A NEMA 23 stepper drives a lifting screw through an endless belt, and this part holds the motor and lets the belt be tightened. The motor hangs in a fork, 60 mm wide, with its flange level with the fork's top face. From the motor's nominal axis, the fork has M4 threads 38 mm to each side and 18 mm fore and aft; the screw stands 90 mm ahead. The motor has a 38.1 mm pilot, 1.6 mm high, and four holes on a 47.14 mm square. Its pulley, 23 mm across the flanges, starts 6 mm above the fork. Allow 2.5 mm of adjustment each way along the belt. Covers leave 56 mm to each side and 37 mm behind. The motor gives 0.55 N m, about 58 N at the belt, and weighs 0.8 kg with its brake. Quantity: 300 a year.

I lay a flat plate across the fork and hang the motor from it. It's 90 × 62 × 6 mm, milled from 6061-T6. Threads, slots and a close bore are all wanted in one plate, and the mill makes them in one clamping, true to each other.

The bore is 38.2 mm, so the pilot centres the motor with 0.1 mm of play, and a small lead-in helps it enter. Four M4 threads take the motor's screws from below, which leaves the top clear for the pulley.

Four slots, 4.5 mm wide and 5 mm between end centres, lie over the fork's threads and run along the belt. They give the 2.5 mm each way. Pushed fully back, the plate's edge is 33.5 mm behind the nominal axis, inside the 37 mm. The belt's tension, at least the 58 N that it transmits, is held by friction under four M4 screws.

The model, in build123d:

```python
"""Z motor bracket."""

from build123d import *

CLEARANCE = {2.5: 2.9, 3: 3.4, 4: 4.5, 5: 5.5, 6: 6.6}  # ISO 273, medium
LEAD_IN = 0.4
MOTOR_BORE = 38.2
MOTOR_HOLES = [(x, y) for x in (-23.57, 23.57) for y in (-23.57, 23.57)]  # NEMA 23 and 24
TAKE_UP = 5
BRACKET_SIZE, BRACKET_SCREWS = (90, 62, 6), [(x, y) for x in (-38, 38) for y in (-18, 18)]
UP = (0, 0, 1)
DOWN = (0, 0, -1)
HIGH = (Align.CENTER, Align.CENTER, Align.MAX)


def seats(points, way=UP, frame=Location()):
    return [frame * Plane(p, z_dir=way).location for p in points]


def circles(points, d, mode=Mode.ADD):
    with Locations(*points):
        Circle(d / 2, mode=mode)


def holes(points, d):
    circles(points, d, Mode.SUBTRACT)


def drill(points, way, d, depth):
    """Holes in a face that looks along way."""
    with Locations(*seats(points, way)):
        Cylinder(d / 2, depth, align=HIGH, mode=Mode.SUBTRACT)


def countersink(points, way, d, mouth):
    with Locations(*seats(points, way)):
        Cone(d / 2, mouth / 2, (mouth - d) / 2, align=HIGH, mode=Mode.SUBTRACT)


def seat_bore(points, way, d, depth):
    drill(points, way, d, depth)
    countersink(points, way, d, d + 2 * LEAD_IN)


width, length, thick = BRACKET_SIZE
with BuildPart() as bracket:
    with BuildSketch():
        RectangleRounded(width, length, 3)
        holes(MOTOR_HOLES, 4)
        with Locations(*BRACKET_SCREWS):
            SlotCenterToCenter(TAKE_UP, CLEARANCE[4], rotation=90, mode=Mode.SUBTRACT)
    extrude(amount=thick)
    seat_bore([(0, 0, 0)], DOWN, MOTOR_BORE, thick)

result = bracket.part
```
